This panel carries three fuse bases inside an insulated 690 V wall enclosure, so that they can be wired and checked at the bench before they go into the box. Positions count from its centre, X to the right and Y up.

- Box: four bosses with M6 nuts at X ±145, Y ±145, faces 14 mm wide.
- Fuse bases: two M6 through-bolts each, at Y ±25, on X -105, -25 and +55. Nuts go behind the panel, where 7 mm is free.
- Room: 335 mm between the side walls; round columns of radius 15.5 at X ±168, Y +168.
- Load: 400 N straight outward when one fuse is pulled.
- It must insulate, resist tracking and stand warm bars close by.
- 2,000 a year, with no money for a large tool.

With no large tool allowed, a flat panel routed from sheet is the cheapest answer. GPO-3 glass-polyester laminate insulates, resists tracking and stays stiff when warm.

The outline is 308 x 310 mm. That leaves 9 to 10 mm beyond each boss screw, so the 14 mm boss faces are fully covered, and the corners pass the columns. The corners have a radius of 2.

The thickness is 6 mm. Taken as a beam between its screw rows, the panel sees 400 x 290 / 4 = 29,000 N mm. Divided by 1,848 mm³ that is about 16 MPa, low for this laminate.

All ten fixing holes are 6.6 mm, so one cutter serves them and M6 screws have play for the bosses' scatter. Eight spare holes, 8.5 and 5.5 mm, lie in the two boss rows.

The part in OpenSCAD (millimetres):

```openscad
// Fuse plate.

$fn = 96;

SIDES = [-1, 1];
M6_CLEAR = 6.6;
PLATE_W = 308;
PLATE_H = 310;
PLATE_T = 6;
PLATE_R = 2;
PLATE_PITCH = 290;
PLATE_SCREWS = [for (sx = SIDES, sy = SIDES) [sx * PLATE_PITCH / 2, sy * PLATE_PITCH / 2]];
SPARE_HOLES = [[94, 8.5], [124, 5.5]];  // [x, diameter]
FUSE_PITCH = 80;
FUSE_MIDDLE = -25;
FUSES = [for (k = [-1, 0, 1]) FUSE_MIDDLE + k * FUSE_PITCH];
BASE_SCREW_Y = 25;

module disc(d, at = [[0, 0]]) {
    for (p = at)
        translate(p)
            circle(d = d);
}

function mirrored(x, y) = [for (sx = SIDES, sy = SIDES) [sx * x, sy * y]];

fixings = [for (x = FUSES, s = SIDES) [x, s * BASE_SCREW_Y]];

module plate() {
    linear_extrude(height = PLATE_T)
        difference() {
            offset(r = PLATE_R)
                square([PLATE_W - 2 * PLATE_R, PLATE_H - 2 * PLATE_R], center = true);
            disc(M6_CLEAR, concat(PLATE_SCREWS, fixings));
            for (hole = SPARE_HOLES)
                disc(hole[1], mirrored(hole[0], PLATE_PITCH / 2));
        }
}

plate();
```
